- Closes the strip between a server cabinet's front rail and its side wall. One piece must serve left and right, turned over.
- Datum: the rail's outer side, its front, and mid-height. The wall is 114 mm out.
- Foam strips 30 mm high and 20 mm deep stick to it: squeezed to 20 mm at the wall and 28 mm at the rail, and standing from 925 to 955 mm at both ends.
- Loose M5 screws stand out of the rail 14 mm behind the front, 5 mm above heights of ±288.9 and ±822.3 mm, with nut bars 18 × 50 × 4 mm.
- Three upright 1U positions to IEC 60297, 61 mm out. Angles are riveted along both sides of each, their backs 31 mm from its centre line, with 3.2 mm rivets 12 mm behind the front, at its mid-height and 200 mm above and below.
- Takes a 100 N push at its outer edge; earthed through the nut bars.
- 3,000 a year.

The push sets the thickness. The outer edge is 94 mm from the rail and the narrowest tab is 90 mm wide, so 2 mm S235 sees 100 × 94 / 60 = 157 MPa if one tab takes it all. At 1.5 mm it would be 279 MPa, over yield.

I laser cut, fold and powder coat it, leaving the backs of the tabs bare for earthing. Flanges 20 mm deep carry the foam, and the two long rows also take the rivets. The rivet holes are 3.5 mm, to leave room for the coat. The tabs therefore sit between the openings, which are 550 mm apart, and near the ends.

Each tab has an open T-slot, 15 mm tall, centred on the given heights. The baffle slides over the screws and drops 5 mm, whichever end is up. A flared mouth, 16 mm wide, helps to find the screw. The outer flange is parted for a 1,250 mm brake; that slit is the weak spot. Cut edges are broken 0.3 mm.

The model, in CadQuery:

```python
"""Side baffle.

The origin is the centre of the middle 1U position, on the front and 61 mm out from the rail: x runs out to the wall,
y along the height and z to the back. RAIL_X, SEAL_X, NOTCH_X, OUTER_X and BAY_X are from the cabinet's middle.
"""

import math

import cadquery as cq

U = 44.45
OPENING_L, OPENING_W = 451, U
HOLE_SPAN, HOLE_PITCH = 465.1, 15.875
SQUARE = 9.5  # for cage nuts
RAIL_X = 267
T, BEND_R = 2, 2
BEND = BEND_R + T
RELIEF, EAR = 0.8, 8  # reliefs are slits, and flat ears fill the corners between flanges
TIP_R, INNER_R = 2, 0.8
EDGE_BREAK = 0.3  # brushed onto all cut edges of the baffles, for hands, cables and the coat
SLOT_W, M5 = 6, 5
FOAM_W, FOAM_D = 30, 20  # each is stuck to a flange of its own depth
WIPE = 2  # the rail seals stand this far past the tabs, and so press lightly on the rail
SEAL_X = RAIL_X - WIPE
NOTCH_X = SEAL_X + FOAM_W
OUTER_X = 361
BAY_X = (NOTCH_X + OUTER_X) / 2
SIDE_END = 925
BAY_PITCH = 550
BAYS = (-BAY_PITCH, 0, BAY_PITCH)
NOTCH_L = 452
END_NOTCH = 866
TAB_DEPTH = 28
TAB_SLOTS = [n * U for n in (-18.5, -6.5, 6.5, 18.5)]
TAB_SCREW_Y = 14
LEAD_IN_W, LEAD_IN_D = 16, 7
HOOK = 5  # either way up, the baffle drops this far and hangs on its loose screws
FLANGE_SPLIT = 100  # outer flange in two lengths for the 1250 brake, parted where the inner one runs through
RIVETS = (-200, 0, 200)
RIVET_Y = 12
FLANGE_HOLE = 3.5  # the baffle's rivet holes leave room for its powder coat
TONGUES = [(-END_NOTCH, -BAY_PITCH - NOTCH_L / 2), (NOTCH_L / 2 - BAY_PITCH, -NOTCH_L / 2),
           (NOTCH_L / 2, BAY_PITCH - NOTCH_L / 2), (BAY_PITCH + NOTCH_L / 2, END_NOTCH)]
IN, NOTCH, OUT = RAIL_X - BAY_X, NOTCH_X - BAY_X, OUTER_X - BAY_X
FLANGE_END = SIDE_END - EAR
NOTCH_ENDS = [-FLANGE_END, *[y for a, b in TONGUES for y in (a - RELIEF, b + RELIEF)], FLANGE_END]
SIDE_FLANGES = [
    *[((IN, b), (IN, a), TAB_DEPTH) for a, b in TONGUES],
    *[((NOTCH, b), (NOTCH, a), FOAM_D) for a, b in zip(NOTCH_ENDS[::2], NOTCH_ENDS[1::2])],
    ((OUT, -FLANGE_END), (OUT, FLANGE_SPLIT), FOAM_D), ((OUT, FLANGE_SPLIT + RELIEF), (OUT, FLANGE_END), FOAM_D),
    ((OUT - EAR, SIDE_END), (NOTCH + EAR, SIDE_END), FOAM_D), ((NOTCH + EAR, -SIDE_END), (OUT - EAR, -SIDE_END), FOAM_D)]
RIVET_ROW = [bay + y for bay in BAYS for y in RIVETS]


def bend_room(start, end, _):
    """What a flange takes from the flat face: its bend, and a relief slit at each end."""
    run = cq.Vector(end) - cq.Vector(start)
    along = cq.Plane(origin=cq.Vector(start), xDir=run, normal=(0, 0, 1))
    return (
        cq.Workplane(along)
        .rect(run.Length, BEND, centered=False)
        .extrude(T)
        .pushPoints([(-RELIEF / 2, 0), (run.Length + RELIEF / 2, 0)])
        .slot2D(2 * BEND + T, RELIEF, 90)
        .extrude(T)
    )


def flange(start, end, depth):
    """A bend of 90 degrees and its leg, standing up from the flat."""
    run = cq.Vector(end) - cq.Vector(start)
    across = cq.Plane(origin=cq.Vector(start), xDir=(-run.y, run.x, 0), normal=run)
    outer_mid = BEND - BEND * math.sqrt(0.5)
    inner_mid = BEND - BEND_R * math.sqrt(0.5)
    return (
        cq.Workplane(across)
        .moveTo(BEND, 0)
        .lineTo(BEND, T)
        .threePointArc((inner_mid, inner_mid), (T, BEND))
        .lineTo(T, depth)
        .lineTo(0, depth)
        .lineTo(0, BEND)
        .threePointArc((outer_mid, outer_mid), (BEND, 0))
        .close()
        .extrude(run.Length)
        .faces(">Z")
        .edges(cq.selectors.LengthNthSelector(0))
        .fillet(TIP_R)
    )


def cut_edges(part, thickness):
    """The edges where the two sides of a sheet meet its narrow cut faces."""
    def is_cut(face):
        return 2 * face.Area() < thickness * sum(edge.Length() for edge in face.Edges())

    rims = part.faces().filter(is_cut).edges().vals()
    sides = part.faces().filter(lambda face: not is_cut(face))
    return sides.edges().filter(lambda edge: any(edge.isSame(rim) for rim in rims))


def side_face():
    """The side baffle's flat front, about the middle 1U position."""
    face = cq.Workplane("XY").rect(OUT - NOTCH, 2 * SIDE_END).extrude(T)
    for a, b in TONGUES:
        face = face.moveTo(IN, a).rect(NOTCH - IN, b - a, centered=False).extrude(T)
    for f in SIDE_FLANGES:
        face = face.cut(bend_room(*f))
    opening = (
        cq.Workplane("XY")
        .rect(OPENING_W, OPENING_L)
        .extrude(T)
        .edges("|Z")
        .fillet(INNER_R)
        .rarray(HOLE_PITCH, HOLE_SPAN, 3, 2)
        .rect(SQUARE, SQUARE)
        .extrude(T)
    )
    for y in BAYS:  # upright 1U positions to IEC 60297
        face = face.cut(opening.translate((0, y, 0)))
    return face


def tab_slot():
    """Open slot that slides over a rail screw and hooks on it; x is the depth behind the front."""
    return (
        cq.Workplane(cq.Plane(origin=(IN, 0, 0), xDir=(0, 0, 1), normal=(-1, 0, 0)))
        .moveTo(TAB_SCREW_Y, 0)
        .slot2D(2 * HOOK + M5, SLOT_W, 90)
        .extrude(-T)
        .moveTo(TAB_SCREW_Y, 0)
        .rect(TAB_DEPTH - TAB_SCREW_Y, SLOT_W, centered=(False, True))
        .extrude(-T)
        .polyline([(TAB_DEPTH - LEAD_IN_D, -SLOT_W / 2), (TAB_DEPTH, -LEAD_IN_W / 2),
                   (TAB_DEPTH, LEAD_IN_W / 2), (TAB_DEPTH - LEAD_IN_D, SLOT_W / 2)])
        .close()
        .extrude(-T)
    )


part = side_face()
for f in SIDE_FLANGES:
    part = part.union(flange(*f))
for y in TAB_SLOTS:
    part = part.cut(tab_slot().translate((0, y, 0)))
rivet_holes = (
    cq.Workplane("YZ")
    .pushPoints([(y, RIVET_Y) for y in RIVET_ROW])
    .circle(FLANGE_HOLE / 2)
    .extrude(OUT, both=True)
)
part = part.cut(rivet_holes)

result = cut_edges(part, T).chamfer(EDGE_BREAK)
```
